On the left flank of a toy car that becomes a robot, a diagonal limb lies folded rearward and upward; a finger swings it up and forward by 100°, and it must stay in any pose and stay folded when the car jumps. It turns on a steel shoulder, 2.1 mm in diameter and 2.7 mm long, between a boss face and a 3 mm head. From that axis and face, a ledge 0.3 mm higher, 3 to 6.3 mm behind, supports it when folded. A rail whose top is level with the axis reaches 3 mm ahead and out to 0.05 mm inboard of the face, to end the swing. On the rail stands a guide, from 1.3 to 3.9 mm ahead, up to 3.5 mm above the axis and out to 1.1 mm inboard of the face; the limb must swing past it. The door's edge passes above, from 13.6 mm behind and 11.8 mm up to 3.5 mm ahead and 2.3 mm up; the cabin wall is 13.1 mm behind, the body side 1.6 mm inboard, and 5 mm outboard is free. A finger may push the tip with 10 N. We need 200,000 a year.

Friction has to hold the pose, without another piece. The eye's bore is 2.2 mm, and three ribs in it, 1.3 mm long, each overlap the steel shoulder by about 0.045 mm and bed down on it. ABS yields enough for that, though the grip will scatter and wear.

The link is moulded and drawn sideways, along its bore, so it needs no slide. A bar 2.4 mm thick runs from the 5.4 mm eye up between ledge and door, and ends about 16 mm from the axis. A thinner blade below it lands on the ledge. The eye is 2.55 mm long, and a 3.3 mm recess takes the rivet's head.

A 65° dog on the inner side, between radii of 1.85 and 3.3 mm, meets the rail after 100°. It is the weak spot: 10 N at the tip puts about 67 N on 1.15 x 0.85 mm, or 69 MPa, which is more than ABS bears. Before the moulds are cut, dog and rail must both reach 3.6 mm from the axis, and the rail, from 2.2 mm ahead onward, must reach 0.5 mm outboard of the boss face. Then about 58 N bears on 1.75 x 0.85 + 1.4 x 0.55 = 2.26 mm², or 26 MPa, against a yield of about 40 MPa.

The part in CadQuery (millimetres):

```python
"""Left link, folded, in its place in the car.

x runs forward from the rear axle, y to the left from the car's middle, z up from the floor.
The pivot's axis is at x = 16.5, z = 9.6, and the boss face at y = 10.
It is drawn as the right link, with w = -y, and mirrored.
"""

from math import acos, atan2, cos, degrees, dist, radians, sin
import cadquery as cq

END_PLAY = 0.1
LEAD_IN = 0.2  # of bores
EDGE = 0.3
LINK_PIVOT, LINK_SWING = (16.5, 9.6), 100
RIVET_HEAD_D = 3
RIVET_SHOULDER_D = 2.1
RIVET_SHOULDER = 2.7
RIVET_LEAD_IN = 0.1
RIVET_SEAT = RIVET_SHOULDER - END_PLAY  # from the face under a rivet's head to its boss
RIVET_EYE = RIVET_SEAT - END_PLAY / 2  # the length of what turns on it
LEDGE_Z = 9.9
LINK_W, LINK_EYE_R, LINK_SEAT_W = (10.7, 13.1), 2.7, 12.6
LINK_BAR = [(14.2, 10.9), (5.9, 17.7), (4.1, 17.9, 0.5), (3.45, 18.7, 0.5), (3.45, 19.45, 0.4), (4.2, 20.15, 0.3)]
LINK_BLADE_W, LINK_BLADE = 12.4, [(5.2, 17.8), (10.7, LEDGE_Z), (15, LEDGE_Z), (15, 11.5), (6.2, 18.2)]
LINK_FIST_W, LINK_FIST = 8.7, [(3.5, 18.7, 0.3), (3.5, 19.4, 0.3), (4.1, 20, 0.2), (4.5, 19.9, 0.1), (4.7, 18.1, 0.1), (4, 18.1, 0.3)]
LINK_DOG_W, LINK_DOG_R, LINK_DOG_SPAN = 9.1, (1.85, 3.3), 65
LINK_RIBS, LINK_RIB_D, LINK_RIB_LENGTH, LINK_PINCH = 3, 0.8, 1.3, 0.09  # crush ribs in the eye bed on the rivet's shoulder, and hold any pose by friction


def polar(centre, radius, angle):
    return (centre[0] + radius * cos(radians(angle)), centre[1] + radius * sin(radians(angle)))


def bearing(a, b):
    """The direction from a to b."""
    return degrees(atan2(b[1] - a[1], b[0] - a[0]))


def side(w):
    return cq.Workplane("XZ", origin=(0, -w, 0))


def outline(corners):
    points = [corner[:2] for corner in corners]
    face = cq.Sketch().polygon([*points, points[0]])
    for u, v, radius in (corner for corner in corners if len(corner) > 2):
        face = face.vertices(cq.selectors.NearestToPointSelector((u, v, 0))).fillet(radius).reset()
    return face


def sector(workplane, centre, radii, start, span):
    inner, outer = ([polar(centre, radius, start + span * t) for t in (0, 0.5, 1)] for radius in radii)
    return (
        workplane.moveTo(*inner[0])
        .threePointArc(inner[1], inner[2])
        .lineTo(*outer[2])
        .threePointArc(outer[1], outer[0])
        .close()
    )


def bore(w, centre, d, depth, lead=LEAD_IN):
    """A hole with a lead-in, from the plane down into the piece."""
    r = d / 2
    return (
        cq.Workplane("XY", origin=(centre[0], -w, centre[1]))
        .polyline([(0, 0), (r + lead, 0), (r, lead), (r, depth), (0, depth)])
        .close()
        .revolve(360, (0, 0), (0, 1))
    )


def make_right_link():
    tip_corner = LINK_BAR[-1][:2]
    crest = polar(LINK_PIVOT, LINK_EYE_R, bearing(LINK_PIVOT, tip_corner) - degrees(acos(LINK_EYE_R / dist(LINK_PIVOT, tip_corner))))
    bar = side(LINK_W[0]).placeSketch(outline([*LINK_BAR, crest, LINK_PIVOT])).extrude(LINK_W[1] - LINK_W[0])
    eye = side(LINK_W[0]).moveTo(*LINK_PIVOT).circle(LINK_EYE_R).extrude(LINK_W[1] - LINK_W[0])
    blade = side(LINK_W[0]).placeSketch(outline(LINK_BLADE)).extrude(LINK_BLADE_W - LINK_W[0])
    fist = side(LINK_FIST_W).placeSketch(outline(LINK_FIST)).extrude(LINK_W[0] - LINK_FIST_W + 0.5)
    dog = sector(side(LINK_DOG_W), LINK_PIVOT, LINK_DOG_R, LINK_SWING, LINK_DOG_SPAN).extrude(LINK_W[0] - LINK_DOG_W)
    seat = side(LINK_SEAT_W).moveTo(*LINK_PIVOT).circle(LINK_DOG_R[0] + EDGE / 2).extrude(-RIVET_EYE)
    places = [
        polar(LINK_PIVOT, (RIVET_SHOULDER_D - LINK_PINCH + LINK_RIB_D) / 2, k * 360 / LINK_RIBS)
        for k in range(LINK_RIBS)
    ]
    ribs = (
        side(LINK_SEAT_W - RIVET_EYE)
        .pushPoints(places)
        .circle(LINK_RIB_D / 2)
        .extrude(LINK_RIB_LENGTH)
        .edges("%CIRCLE")
        .chamfer(LEAD_IN)
    )
    return (
        bar.union(eye)
        .faces("<Y")
        .edges()
        .fillet(0.25)
        .union(blade)
        .union(fist)
        .union(dog)
        .union(seat)
        .cut(bore(LINK_W[1], LINK_PIVOT, RIVET_HEAD_D + 0.3, LINK_W[1] - LINK_SEAT_W))
        .cut(bore(LINK_SEAT_W, LINK_PIVOT, RIVET_SHOULDER_D + END_PLAY, 3, RIVET_LEAD_IN))
        .union(ribs)
    )


result = make_right_link().mirror("XZ")
```
